Users draw out a loaded drawer by hooking their fingers through an opening in its front. This part surrounds that opening and gives the fingers a comfortable edge.

- Drawer front: flat stainless sheet, 2 mm thick, 186 mm wide and 63 mm high.
- Opening: 58 x 24 mm with 3 mm corners. Its centre is 28 mm above the front's lower edge and in the middle of its width.
- Behind the opening a cup gives finger room upwards.
- A closed door's inner face is 12.8 mm in front of the drawer front. Nothing may touch it.
- The normal pull is 25 N; a locked drawer may be tugged with 100 N.
- Solvent splashes; wiped with 70% ethanol, so no gaps that hold liquid.
- 200 a year.

The pull of 25 N, or 100 N at worst, would come on the edge of a 2 mm sheet, which is thin for fingers. A 3 mm frame welded on the front makes the rim 5 mm deep.

The frame is 88 x 55 mm, with the same 58 x 24 mm opening cut through it. It sits 2.5 mm higher than the opening, so the bar above is 18 mm tall and the one below 13 mm. Fingers hook up behind the upper bar, so the metal goes there. The frame stays 3 mm inside the drawer front's lower edge and 5 mm inside its upper one.

The outer rim is bevelled by 2 mm, so a cloth runs over it and only a 1 mm step is left. At 3 mm thick it leaves 9.8 mm to the closed door.

It is 304, like the drawer front it is welded to. The seam runs all round the outer rim and all round the opening, where it is ground flush, so no liquid gets in between. Laser cutting gives outline and opening, a grinder makes the bevel and a rotary burr the opening's radius.

Square edges round the opening would be too sharp for fingers that pull with 25 N, let alone 100 N. So the opening's front edge has a radius of 1 mm, which leaves 2 mm of straight wall behind it for the flush seam. The back edge of the drawer front's own opening, which the fingers hook behind, needs the same: its designer is asked for a radius of 1 mm along the top and sides, made before the cup is welded on. Along the bottom the cup's wall is only 0.8 mm from the edge, so there it is just deburred.

CAD program (OpenSCAD, mm):

```openscad
// Pull plate. The origin is the middle of the opening, on the back that is
// welded to the drawer front; y points up and z towards the user.
// FRONT_Z and PULL_HOLE_Z are the heights of the middles of drawer front and
// opening above the bench.

$fn = 96;

eps = 0.01;

PULL = [88, 55, 3];
PULL_HOLE = [58, 24, 3];  // width, height, corner radius
FRONT_Z = 68.5;
PULL_HOLE_Z = 65;
CHAMFER = 2;
EDGE_R = 1;  // radius of the opening's front edge, for the fingers

// A box standing on the floor, its top edges chamfered.
module chamfered_box(size, c) {
    translate([-size.x / 2, -size.y / 2, 0])
        hull() {
            cube([size.x, size.y, size.z - c]);
            translate([c, c, 0])
                cube([size.x - 2 * c, size.y - 2 * c, size.z]);
        }
}

// A rectangle (width, height, corner radius).
module rounded(size) {
    offset(r = size[2])
        square([size[0] - 2 * size[2], size[1] - 2 * size[2]], center = true);
}

// Cuts a radius r on the edge of a rounded opening, in a face at height z.
module edge_radius(size, r, z) {
    steps = 8;
    for (i = [0 : steps - 1])
        hull()
            for (a = [i, i + 1] * 90 / steps)
                translate([0, 0, z - r + r * sin(a)])
                    linear_extrude(eps)
                        rounded(size + r * (1 - cos(a)) * [2, 2, 1]);
}

difference() {
    translate([0, FRONT_Z - 1 - PULL_HOLE_Z, 0])
        chamfered_box(PULL, CHAMFER);
    translate([0, 0, -eps])
        linear_extrude(PULL.z + 2 * eps)
            rounded(PULL_HOLE);
    edge_radius(PULL_HOLE, EDGE_R, PULL.z);
}
```
